The back of a two-port transceiver cage needs closing against radio noise, and the same piece anchors the rear of two heat sink clips, each pulling up with about 3 N. All in mm from centre plane (x), mouth (y) and board (z): the cage's roof is at z 9.7, its side faces at x ±14.375, its length 48.7; the sinks leave z 9.7 to 10.05 free above the roof behind y 42.65. Catches 1.8 tall stand out of the sides at y 45.9, z 4.4; locating tabs 2.0 tall reach the rear at z 4.4 on both sides, and a centre wall's 2.0 tall tab passes through at z 3.55. Clip legs come down behind at x ±7.125, with a 3.6 wide window whose sill is at z 5.7. Board holes of 0.95 are at y 48.6, at x ±7.125 and 4.8 to the left of each; 200,000 covers a year.

I stamp this from 0.25 mm nickel silver in a progressive die and fold three flaps forward. One lies on the roof and two lap the sides, all from y 43.8. The roof flap leaves 0.1 mm under the sinks.

Windows of 1.4 x 2.6 mm in the side flaps snap over the catches. Slots at the corners take the locating tabs with 0.1 mm at each end, and a relieved slot in the middle passes the centre wall's tab.

Each clip is held by a lance 3.4 mm wide, sheared from the wall and bent out at 35°, free end down. The window's sill is pulled up behind it and wedges against the wall, so the clip's own load keeps it hooked.

Two pins have press-fit eyes 1.15 mm wide for the 0.95 mm holes. The two at the ports' middles are plain.

The part in FreeCAD (millimetres):

```python
"""Rear cover."""

from math import cos, radians, sin
import FreeCAD as App
import Part
from FreeCAD import Vector

T, R = 0.25, 0.25  # thickness, inside radius of a bend
BEND, RELIEF = T + R, 0.3
PLAY, SLACK = 0.05, 0.1  # beside the face of a sheet, beside a cut edge
PORT_W, PORT_H, LENGTH = 14.0, 8.95, 48.7  # SFP cage, SFF-8432
PITCH = PORT_W + T
PORTS = (-PITCH / 2, PITCH / 2)
SIDE = PITCH + T / 2  # outer face of a side wall
FLOOR = 0.5  # upper face of the floor
CEILING = FLOOR + PORT_H
ROOF = CEILING + T
FOLD_SLOT = 0.5
SMALL_HOLE = 0.95
EYE_OVER = 0.2
NECK_UNDER = 0.15
PIN_L, TIP_W, EYE_WALL, EYE_L, EYE_Z = 2.55, 0.45, 0.325, 1.3, -1.2
PLAIN_L, PLAIN_W, SHOULDER_W = 1.1, 0.6, 1.7
REAR_PIN = -4.8  # from the middle of a port, in a small hole
STEP_Z = 2.0
FLAP_START, FLAP_TOP = 43.8, 9.3
LOCK_Y, LOCK_Z, LOCK_L, LOCK_H = 45.9, 4.4, 1.4, 2.6
TAB_H = 2.0
REAR_FOLD_Z = 3.55
REAR_SLOT_L = 3.0
SNAP_W = 3.6
BARB_Z, BARB_L, BARB_RISE = 5.75, 1.1, 35  # the window's sill wedges in behind this lance


def polar(start, length, angle):
    return start[0] + length * cos(radians(angle)), start[1] + length * sin(radians(angle))


def fillet(solid, radius, axis, pick=lambda middle: True):
    """Rounds the edges along an axis whose middles are picked."""
    edges = [
        e
        for e in solid.Edges
        if abs(e.tangentAt(e.FirstParameter).dot(axis)) > 0.99 and pick(e.CenterOfMass)
    ]
    return solid.makeFillet(radius, edges)


def span(u0, u1, v0, v1, radius=0):
    """A rectangle of the rear wall's sheet between its edges."""
    plate = Part.makeBox(u1 - u0, T, v1 - v0, Vector(u0, LENGTH - T, v0))
    return fillet(plate, radius, Vector(0, 1, 0)) if radius else plate


def oval(u, width, height):
    """An upright ellipse of the rear wall's sheet, around the middle of an eye."""
    center = Vector(u, LENGTH, EYE_Z)
    ellipse = Part.Ellipse(center + Vector(0, 0, height / 2), center + Vector(width / 2, 0, 0), center)
    return Part.Face(Part.Wire(ellipse.toShape())).extrude(Vector(0, -T, 0))


def pins(wall, eyes, plain):
    """Adds press-fit pins (place: hole) and plain pins, with their shoulders, to the lower edge of a wall."""
    for u in (*eyes, *plain):
        wall = wall.fuse(span(u - SHOULDER_W / 2, u + SHOULDER_W / 2, 0, STEP_Z, 0.15))
    for u in plain:
        wall = wall.fuse(span(u - PLAIN_W / 2, u + PLAIN_W / 2, -PLAIN_L, FLOOR, 0.25))
    for u in eyes:
        neck, width = eyes[u] - NECK_UNDER, eyes[u] + EYE_OVER
        wall = (
            wall.fuse(span(u - neck / 2, u + neck / 2, EYE_Z, FLOOR))
            .fuse(span(u - TIP_W / 2, u + TIP_W / 2, -PIN_L, EYE_Z, 0.15))
            .fuse(oval(u, width, EYE_L + 2 * EYE_WALL))
            .cut(oval(u, width - 2 * EYE_WALL, EYE_L))
        )
    return wall


def lance(wall, x, w, l, rise):
    """Shears a tab on three sides and bends it out of the wall."""
    top = BARB_Z + l / 2
    tip = polar((LENGTH - T / 2, top), l, rise - 90)
    outline = [(LENGTH - T, top), polar(tip, T / 2, rise - 180), polar(tip, T / 2, rise), (LENGTH, top)]
    points = [Vector(x - w / 2, y, z) for y, z in outline]
    tab = Part.Face(Part.makePolygon(points + points[:1])).extrude(Vector(w, 0, 0))
    return wall.cut(span(x - w / 2, x + w / 2, BARB_Z - l / 2, top)).fuse(tab)


# wall and side flaps
def at_rear(middle):
    return middle.y > LENGTH - BEND


outer = Part.makeBox(
    2 * (SIDE + T), LENGTH - FLAP_START, FLAP_TOP - FLOOR, Vector(-SIDE - T, FLAP_START, FLOOR)
)
inner = Part.makeBox(2 * SIDE, LENGTH - T - FLAP_START, FLAP_TOP - FLOOR, Vector(-SIDE, FLAP_START, FLOOR))
cover = fillet(outer, BEND, Vector(0, 0, 1), at_rear).cut(fillet(inner, R, Vector(0, 0, 1), at_rear))


# flap on the roof
def at_rear_top(middle):
    return at_rear(middle) and middle.z > CEILING


roof_w = 2 * (SIDE - BEND)
corner = Vector(-roof_w / 2, FLAP_START, FLAP_TOP)
outer = Part.makeBox(roof_w, LENGTH - FLAP_START, ROOF + T - FLAP_TOP, corner)
inner = Part.makeBox(roof_w, LENGTH - T - FLAP_START, ROOF - FLAP_TOP, corner)
roof = fillet(outer, BEND, Vector(1, 0, 0), at_rear_top).cut(fillet(inner, R, Vector(1, 0, 0), at_rear_top))
cover = cover.fuse(roof)

cover = pins(cover, {port + REAR_PIN: SMALL_HOLE for port in PORTS}, PORTS)
cover = cover.cut(
    Part.makeBox(
        2 * (SIDE + T), LOCK_L, LOCK_H, Vector(-SIDE - T, LOCK_Y - LOCK_L / 2, LOCK_Z - LOCK_H / 2)
    )
)

# slots for the tabs of divider and shell
depth = BEND + PLAY
cover = cover.cut(
    Part.makeBox(
        FOLD_SLOT, depth, REAR_SLOT_L, Vector(-FOLD_SLOT / 2, LENGTH - depth, REAR_FOLD_Z - REAR_SLOT_L / 2)
    )
)
for z in (REAR_FOLD_Z - REAR_SLOT_L / 2, REAR_FOLD_Z + REAR_SLOT_L / 2):
    cover = cover.cut(Part.makeCylinder(RELIEF, depth, Vector(0, LENGTH, z), Vector(0, -1, 0)))
for x in (-SIDE, SIDE):
    cover = cover.cut(
        Part.makeBox(
            2 * BEND, depth, TAB_H + 2 * SLACK, Vector(x - BEND, LENGTH - depth, LOCK_Z - TAB_H / 2 - SLACK)
        )
    )

for port in PORTS:
    cover = lance(cover, port, SNAP_W - 2 * SLACK, BARB_L, BARB_RISE)

result = cover.removeSplitter()
Part.show(result)
```
